A 16 A breaker pole has a coil that pulls a plunger on a short circuit. This part closes the magnet round the coil, carries the fixed contact, and leads the arc away from it. Datum: y = 0 on the coil's axis, x = 0 at the fixed contact's face, z = 0 in the pole's middle.

- Winding: 10.9 outside diameter, x = -24.4 to -8.4. It slides in from +z. Windings of other ratings, up to 12.7 diameter, should suit the same folds.
- A plunger tube of 7.5 passes out at the rear. At the front, a core with a 3.6 spigot seats at x = -7.7.
- The coil's front lead, a 1.6 wire, comes down at x = -8.3, z = 4.65 and is brazed on.
- Contact tip: 4 x 4 x 1, centred on y = -10.5.
- Keep x = -6.2 to 0 clear above y = -5 for the trip levers.
- Arc plates lie below y = -16.1, from x = -21 to -4.
- Inside width of the case: 15.4.
- 48,000 a year.

Magnet frame, contact carrier and arc horn can be one strip, because steel does all three jobs and 16 A is little for it. The section is 15 x 1.2 = 18 mm², under 1 A/mm². I pierce and shear it from DC01 strip, fold it on a multi-slide and copper-plate it for the brazes.

The strip goes over the coil as a bridge. Its rear leg has a 7.6 hole for the tube, and its front leg a 3.7 hole for the core's spigot. The front leg stays back to leave the trip levers their room. Below them the strip steps 5.5 mm forward to carry the tip, then turns back under a bevel as the horn, just above the arc plates.

The inside height suits the thickest winding, so the 16 A coil has 1.2 mm to spare above it, and one set of folds serves every branch rating. Only the notch for the lead differs. Here it is 1.75 wide and open at the strip's edge, so that the coil can slide in sideways with its lead already formed.

CAD program (build123d, mm):

```python
"""Yoke 16A. The brief's datum lies at x = 8, y = 34.5, z = 0 here; the axes point the same way."""

import math
from types import SimpleNamespace
from typing import NamedTuple
from build123d import *

PLAY = 0.1
PAN_T = 1.5
PAN_BACK = 6
PAN_FACE = PAN_BACK + PAN_T
RAIL_H = 7.5
RAIL_FACE = PAN_FACE + RAIL_H
BAR_T = 4
COMB_T = BAR_T / 2
FILM_T = 0.5
SHELL_H = 24
BUS_Z = PAN_FACE + FILM_T + SHELL_H
NOSE_L = 45
WALL = 1.2
SEAM_LAP_T = 1.1
RIVET_SINK = 1.3
POST = (11, 42)
OPEN_ANGLE = 15
CONTACT_TOP = 1.5
PIN = (3, 11.5)
CONTACT_FACE = -3
SPRING_SEAT = (1, 6)
COIL_X, COIL_Y, COIL_BORE = -8.4, 34.5, 7.7
YOKE_FRONT, YOKE_FOOT, YOKE_STEP, HORN_Y, HORN_BEVEL, HORN_END = 0.3, 28.5, 28.3, 18.5, 2, -7.5
TIP_T = 1
TUBE_D = 7.5
CORE_SPIGOT = (3.6, 1.2)
CORE_POCKET = (2.8, 4.7)
PLUNGER_STROKE = 2.4
TUBE_HOLE = TUBE_D + PLAY
CORE_HOLE = CORE_SPIGOT[0] + PLAY
RUNNER_HORN = (16.9, 19)
CHUTE_H = 13.9
CHUTE_Y = HORN_Y - PLAY - CHUTE_H
BIMETAL_X = 20.7


class Braid(NamedTuple):
    """A rope of bare, fine-stranded copper bunches, as it lies with the contacts open; a pole with two has the second as a mirror image."""
    bunches: int
    mm2: float
    free: float
    loop: tuple
    contact_weld: tuple  # X and Y, about the rocker's shaft
    fixed_weld: tuple  # Y and Z
    contact_out: tuple  # the way out of a weld: an angle in the pole's plane, and one out of it
    fixed_out: tuple
    mirrors: tuple = (1,)


BRANCH_ARCH = ((12.5, 32, -3.7), (15, 35.7, -5.5), (19.5, 35.8, -5.2), (21.8, 33, -2))
BRANCH_CONTACT_WELD, BIMETAL_WELD_Y = (-0.5, -15), 29.5
LIGHT_BRAID = Braid(bunches=3, mm2=0.75, free=24, loop=BRANCH_ARCH, contact_weld=BRANCH_CONTACT_WELD, fixed_weld=(BIMETAL_WELD_Y, 1.5), contact_out=(125, -25), fixed_out=(45, -40))
HEAVY_BRAID = Braid(bunches=5, mm2=0.75, free=25, loop=BRANCH_ARCH, contact_weld=BRANCH_CONTACT_WELD, fixed_weld=(BIMETAL_WELD_Y, 3.5), contact_out=(125, -30), fixed_out=(60, -35))


class Rating(NamedTuple):
    """Coil, bimetal and braid for one rated current."""
    amps: int
    wire: float
    turns: float
    pitch: float
    lead_hole: float
    bimetal_w: float
    braid: Braid

    @property
    def radius(self):
        return (COIL_BORE + self.wire) / 2

    @property
    def slope(self):
        return self.pitch / (2 * math.pi * self.radius)

    def lead_x(self, end, y):
        """Where the coil's rear (-1) or front (1) lead passes the height y."""
        return COIL_X + end * (self.turns * self.pitch / 2 + (COIL_Y - y) * self.slope)


C16 = Rating(16, wire=1.6, turns=8.5, pitch=1.7, lead_hole=1.75, bimetal_w=6, braid=LIGHT_BRAID)
C32 = Rating(32, wire=2.5, turns=4.5, pitch=2.8, lead_hole=2.65, bimetal_w=12, braid=HEAVY_BRAID)


class Frame(SimpleNamespace):
    """The sizes of one kind of breaker, with those that follow from them; its current path suits its highest rating."""

    def __init__(self, **sizes):
        super().__init__(**sizes)
        self.floor = self.pole / 2 - WALL
        self.inside = 2 * self.floor - 4 * PLAY
        self.plate_y = BUS_Z - RAIL_FACE + self.feed_t / 2
        self.head_y = self.plate_y + self.plate_t + self.screw_l
        self.roof_y = self.head_y + self.head_h + 3 * PLAY
        self.cage_travel = self.cage_h - self.plate_t - 2 * PLAY  # the open cage's bends rest on the plate's edges
        self.cage_open = self.plate_y - self.cage_travel
        self.cheek = self.hub_r - 2 * PLAY
        self.pocket = self.cage_l / 2 + 0.25
        self.chamber = self.clamp_x - self.pocket - WALL
        self.post = (POST[0] + self.shift, POST[1])
        self.seat = (self.post[0] + SPRING_SEAT[0], self.post[1] + SPRING_SEAT[1])
        self.spring.fitted = NOSE_L / 2 - WALL - SEAM_LAP_T - self.seat[0]
        self.contact_seat = CONTACT_TOP - self.contact_t - PLAY
        self.crank_pin = polar(self.crank_r, self.crank, self.hub)
        self.pin = turned(PIN, OPEN_ANGLE, self.post)
        self.rod_eye = polar(math.dist(PIN, self.eye), heading(PIN, self.eye) + OPEN_ANGLE - self.lift, self.pin)
        self.rod_l = math.dist(self.crank_pin, self.rod_eye)
        self.yoke_top = COIL_Y + COIL_BORE / 2 + self.rating.wire + 3 * PLAY + self.yoke_t
        self.plunger_spring.fitted = CORE_POCKET[1] + PLUNGER_STROKE
        self.leg_back = BIMETAL_X + self.shift + self.runner_t
        self.ear_x = RUNNER_HORN[0] + self.shift - self.runner_t / 2
        self.runner_y = CHUTE_Y - PLAY - self.runner_t
        self.rivet_grip = round(2 * (self.pole - RIVET_SINK), 1)

    def beside_clamp(self, side, width):
        """The Z of one edge of something that is centred on the clamps."""
        return self.clamp_z + side * width / 2


def polar(radius, angle, centre=(0, 0)):
    return (centre[0] + radius * math.cos(math.radians(angle)), centre[1] + radius * math.sin(math.radians(angle)))


def heading(start, end):
    return math.degrees(math.atan2(end[1] - start[1], end[0] - start[0]))


def turned(point, angle, centre=(0, 0)):
    return polar(math.hypot(*point), heading((0, 0), point) + angle, centre)


BRANCH = Frame(
    name="Branch", rating=C32, pole=17.8, clamp_x=33, clamp_z=0, access=7.2, flag_x=13, flag_z=(-4, 0),
    hub=(-2, 58.5), hub_r=7, hub_w=6.5, grip=50, grip_r=16, way=1,
    back_wall=1.9, back_skin=1,
    catch_end=1, shift=0, crank=-96, crank_r=5.1, stop=(225, 190), rod_z=6.8, eye=(-0.8, 10.5), eye_r=1.6, lift=15, pin_d=3, flag=(61, 95),
    screw_d=5, screw_l=16, screw_pitch=0.8, head_d=9.5, head_h=3.7, cage_t=1.5, cage_l=9.5, cage_w=11.2, cage_h=10, cage_collar=1.5,
    feed_t=COMB_T, plate_t=1.2, plate_w=8, contact_t=2, contact_back=1.5, weld_t=1.2,
    mouth=9, lead_margin=1.5, yoke_t=1.2, yoke_rear=-17.5, tip=(4, 4), runner_t=1.2, runner_w=8, setting_l=4, key_hole=1.9,
    spring=SimpleNamespace(wire=0.6, outer=4.4, coils=4.5, free=9.1),
    plunger_spring=SimpleNamespace(wire=0.3, outer=2.6, coils=11, free=10.6),
    rivets=((-25, 12), (12.5, 6.5), (25, 26), (-19.3, 56.8)),
)
CUT = Mode.SUBTRACT


class Fold(NamedTuple):
    """A strip folded along its middle line, with one inside radius."""
    plane: Plane
    path: list
    thickness: float
    radius: float

    def section(self):
        points = [Vector(*point) for point in self.path]
        ways = [(b - a).normalized() for a, b in zip(points, points[1:])]
        edges, corners = {1: [], -1: []}, []
        for k, point in enumerate(points):
            a, b = ways[max(k - 1, 0)], ways[min(k, len(ways) - 1)]
            for side, edge in edges.items():
                edge.append(point + Vector(-a.Y - b.Y, a.X + b.X) * side * self.thickness / 2 / (1 + a.dot(b)))
                if 0 < k < len(ways):
                    corners.append((edge[-1], self.radius + self.thickness * (a.cross(b).Z * side < 0)))
        with BuildSketch() as sketch:
            Polygon(*edges[-1], *reversed(edges[1]), align=None)
            for corner, size in corners:
                fillet(sketch.vertices().sort_by_distance(corner)[0], size)
        return self.plane * sketch.sketch


def bore(start, way, diameter, depth):
    with BuildSketch(Plane(start, z_dir=way)) as sketch:
        Circle(diameter / 2)
    extrude(sketch.sketch, amount=depth, mode=CUT)


def yoke_fold(f):
    t = f.yoke_t
    rear, front, face = f.yoke_rear - t / 2, YOKE_FRONT + t / 2, POST[0] + CONTACT_FACE - TIP_T - t / 2
    top, horn = f.yoke_top - t / 2, HORN_Y + t / 2
    path = [(rear, YOKE_FOOT), (rear, top), (front, top), (front, YOKE_STEP), (face, YOKE_STEP),
            (face, horn + HORN_BEVEL), (face - HORN_BEVEL, horn), (HORN_END, horn)]
    return Fold(Plane.XY, [(x + f.shift, y) for x, y in path], t, t / 2)


def yoke_notch(f, rating):
    """X and Z of the coil's front lead in the horn."""
    return f.shift + rating.lead_x(1, HORN_Y + f.yoke_t / 2), rating.radius


f = BRANCH
rating = C16

t, (x, z) = f.yoke_t, yoke_notch(f, rating)
with BuildPart() as frame:
    extrude(yoke_fold(f).section(), amount=f.inside / 2, both=True)
    bore((f.yoke_rear + f.shift, COIL_Y, 0), (-1, 0, 0), TUBE_HOLE, t)
    bore((YOKE_FRONT + f.shift, COIL_Y, 0), (1, 0, 0), CORE_HOLE, t)
    with BuildSketch(Plane.XZ.offset(-HORN_Y - t / 2)):  # notch for the coil's lead
        with Locations((x, z + f.pole / 2)):
            SlotCenterToCenter(f.pole, rating.lead_hole, rotation=90)
    extrude(amount=t, both=True, mode=CUT)

result = frame.part
```
